A clear acrylic cover has to stand 5 mm above a rover's frame without being crushed by its screws. Design the piece that goes at each screw.

- Below: the flat top of a 20 mm beam, with a 6 mm slot along it and an M5 nut in the slot.
- Above: the cover, nominally 3 mm thick but varying by a few tenths, with a 7.8 mm round hole. A washer, 10 mm outside, lies on top.
- An M5 screw passes through everything and is tightened to 1.5 N m, about 1,500 N of clamping.
- The clamping force must bypass the acrylic.
- The piece should lift off with the cover, so that it is not lost in the field.
- Damp and dust; the cover comes off often.
- Each rover uses six: 120 a year.

The screw must seat on metal, so the spacer goes right through the cover. It is 8 mm tall, the 5 mm gap plus 3 mm of acrylic, and the washer lands on its top.

I turn it from 10 mm hexagon bar in 6061 aluminium. The hexagon bridges the 6 mm slot with about 2 mm of seat on each side. It stops at 4.7 mm, and from there a 7.5 mm spigot passes up through the cover's hole. The 0.3 mm left under the sheet is a bed for silicone, which takes up the scatter in thickness and bonds the spacer to the cover, so that they come off together.

The bore is 5.5 mm, which leaves a 1 mm wall in the spigot. At its chamfered top the ring is 6.9 mm outside, or 13.6 mm², so 1,500 N gives 110 MPa, within what this alloy bears.

The model, in build123d:

```python
"""Lid spacer. Bonded into the lid with silicone, flush with its top, so that it comes off with it."""

from build123d import *

UP = (Align.CENTER, Align.CENTER, Align.MIN)
M5_CLEAR = 5.5
SLEEVE_EDGE = 0.3
LID_T = 3
LID_GAP = 5
SPACER_AF = 10
SPIGOT_D = 7.5
SPACER_BED = 0.3  # silicone between shoulder and lid, which takes up the sheet's scatter in thickness

with BuildPart() as spacer:
    with BuildSketch():
        RegularPolygon(SPACER_AF / 2, 6, major_radius=False)
    extrude(amount=LID_GAP - SPACER_BED)
    Cylinder(SPIGOT_D / 2, LID_GAP + LID_T, align=UP)
    chamfer(spacer.edges().sort_by(Axis.Z)[-1], SLEEVE_EDGE)
    Hole(M5_CLEAR / 2)

result = spacer.part
```
